- Joins a cylinder's M8 tie rod to its end cap. At the lower cap it also takes the M8 screw that holds the cylinder to the press's arm.
- It sits in a round hole, 13.5 wide and 20 deep from the cap's outer face. The floor has an 8.5 hole for the tie rod.
- The tie rod's end stands 12 from the outer face.
- The mounting screw comes through a 9 mm hole in the arm and reaches 11 in. It must draw the nut itself onto the arm.
- Tightening: 6 N·m at the tie rod (3.75 kN), 12 N·m at the mounting screw (7.5 kN). The nut is reached only from the outer face.
- Indoor use, some oil.
- Eight go into each press: 24,000 a year.

A hexagon nut would need room for a spanner round it, and the hole is only 13.5 wide. This nut is therefore a plain cylinder of 13, driven from its end.

It is 20 long, so it ends flush with the cap and the mounting screw pulls it straight against the arm.

- **One M8 thread, 17 long.** The tie rod takes the inner 8 mm and the mounting screw the outer 8, with 1 mm between their ends.
- **Hexagon socket, 8.1 across flats and 3 deep.** It fits a standard 8 mm key, and an M8 screw still passes through it.
- **Bearing on the cap.** Inside its broken edge the end face has 64 mm² round the 8.5 hole: 3,750 N / 64 mm² = 59 MPa.

At 24,000 a year the blank is cold-formed from C10C wire, socket included, with little waste. It is then pierced, tapped and zinc plated.

The model, in CadQuery:

```python
"""Sleeve nut. Tapped right through: the tie rod enters one end, a mounting screw the other, through the key's socket."""

import math

import cadquery as cq

M8 = (8, 1.25)
EDGE_BREAK = 0.3
SLEEVE_NUT_D = 13
SLEEVE_NUT_L = 20
SLEEVE_NUT_KEY, SLEEVE_NUT_KEY_L = 8.1, 3  # socket for an ISO 2936 key 8


def hexagon(flats, z, height):
    corners = flats / math.cos(math.radians(30))
    return cq.Workplane("XY").workplane(offset=z).polygon(6, corners).extrude(height)


result = (
    cq.Workplane("XY")
    .circle(SLEEVE_NUT_D / 2)
    .extrude(SLEEVE_NUT_L)
    .edges("%CIRCLE")
    .chamfer(EDGE_BREAK)
    .faces(">Z")
    .workplane()
    .hole(M8[0])
    .cut(hexagon(SLEEVE_NUT_KEY, 0, SLEEVE_NUT_KEY_L))
)
```
